- One of four legs in the base of a bookcase. The same item should fit every corner: 2,000 a year.
- The case's underside is 150 mm above the floor and rests on the leg's top.
- Two rails meet in the leg at right angles, with their upper edges level with its top. Each ends in a tenon 10 mm thick and 32 mm high, with its mid-plane 16 mm inside the leg's outer face. The tip reaches to 16 mm from the other outer face, and the tips are mitred to clear each other. The rails' shoulders will be cut to suit the leg.
- The side of the case overlaps the leg's outer 5 mm and should bear there.
- Full of books, the bookcase puts about 340 N on each leg, or double on an uneven floor.
- A foot may be knocked sideways with 200 N.
- It should look light.

Oak is strong, and cheaper than teak in a part that needs thick stock.

The leg is 38 mm square at the top, which leaves 10.9 mm of wood outside each mortise. It tapers to 20 mm at the foot for a light look. Only the two inner faces slope. The outer faces stay upright and square, so the leg can lie flat on them while it is machined. The shape is symmetrical about its diagonal, and one item therefore fits all four corners.

A 200 N knock at the floor bends it with about 4 MPa at the worst height below the mortises, which is little for oak.

The two mortises are 10.2 mm wide and 32 mm deep. They open at the top and meet inside, so one cutter makes both from above with the leg upright. Their rounded ends still clear the square outer corners of the tenons. The long edges and the foot are rounded to 3 mm.

The model, in FreeCAD:

```python
"""Leg. The outer corner stands on the z axis; both inner faces taper."""

import math

import FreeCAD as App
import Part
from FreeCAD import Vector

LEG_H = 150
LEG_TOP, LEG_FOOT, LEG_R = 38, 20, 3  # square
APRON_H = 32
APRON_T, APRON_SETBACK = 22, 5
MORTISE_W = 10.2
APRON_MID = APRON_SETBACK + APRON_T / 2


def square(size, z):
    return Part.makePolygon([
        Vector(0, 0, z),
        Vector(size, 0, z),
        Vector(size, size, z),
        Vector(0, size, z),
        Vector(0, 0, z),
    ])


leg = Part.makeLoft([square(LEG_FOOT, 0), square(LEG_TOP, LEG_H)], True, True)
# all edges but those of the top
leg = leg.makeFillet(LEG_R, [e for e in leg.Edges if e.CenterOfMass.z < LEG_H - 1])

# two mortises that meet
near = APRON_MID - MORTISE_W / 2
far = APRON_MID + MORTISE_W / 2
mouth = LEG_TOP + MORTISE_W  # runs out past the inner faces
mid = APRON_MID - MORTISE_W / 2 * math.sqrt(0.5)
corner = Part.Arc(
    Vector(APRON_MID, near, LEG_H),
    Vector(mid, mid, LEG_H),
    Vector(near, APRON_MID, LEG_H),
).toShape()
sides = Part.makePolygon([
    Vector(near, APRON_MID, LEG_H),
    Vector(near, mouth, LEG_H),
    Vector(far, mouth, LEG_H),
    Vector(far, far, LEG_H),
    Vector(mouth, far, LEG_H),
    Vector(mouth, near, LEG_H),
    Vector(APRON_MID, near, LEG_H),
])
mortises = Part.Face(Part.Wire([corner] + sides.Edges)).extrude(Vector(0, 0, -APRON_H))

result = leg.cut(mortises)
Part.show(result)
```
